Air-driven arms press covered rollers on a coil while foil is wound, and must yield quickly whenever a corner of the coil comes round; this part is the body of one roller, and two of them sit on a common axle, one each side of the rocker that carries it. From the rocker's middle, the bronze bush ends at 14.8 mm, the axle's 28 mm seat runs from 15 to 140 mm, and a bonded polyurethane tyre, 105 mm inside and 115 mm outside, covers 15 to 183 mm. At a corner one pair can take an arm's whole force, 2.8 kN m/0.64 m = 4.4 kN, or about 2.2 kN on each roller, at up to 140 rpm; 64 are needed a year.

What counts here is low mass at the end of a long arm. In aluminium 6061 the core weighs 1,275 cm³ × 2.7 g/cm³ = 3.4 kg; in steel it would be 10 kg, and four of them ride on each arm that has to follow the corners.

It is turned from bar. The outside is a plain 105 mm cylinder, 168 mm long, which backs the tyre over its full length.

The bore grips the axle only over the inner 80 mm. Beyond that it opens to 30 mm, so only those 80 mm have to be bored to the press fit. The load's middle lies 84 mm from the inner end, close to the end of the grip, so a much shorter seat would be levered harder. The seat is bored in one chucking.

The inner face runs 0.2 mm from the bush and keeps the pair in place sideways. The outer end has a 66 mm recess, 25 mm deep.

The part in CadQuery (millimetres):

```python
"""Press roller core."""

import cadquery as cq

PRESS_ROLLER_YS = (15, 183)
ROLLER_SEAT_D, ROLLER_SEAT_L, ROLLER_RELIEF_D = 28, 80, 30  # of the covered rollers, each side of their axle's journal

near, far = PRESS_ROLLER_YS
seat = near + ROLLER_SEAT_L

# (diameter, y) points, revolved about the y axis
profile = [
    (ROLLER_SEAT_D, near),
    (105, near),
    (105, far),
    (66, far),
    (66, far - 25),
    (ROLLER_RELIEF_D, far - 25),
    (ROLLER_RELIEF_D, seat),
    (ROLLER_SEAT_D, seat),
]

result = (
    cq.Workplane("XY")
    .polyline([(d / 2, y) for d, y in profile])
    .close()
    .revolve(360, (0, 0, 0), (0, 1, 0))
)
```
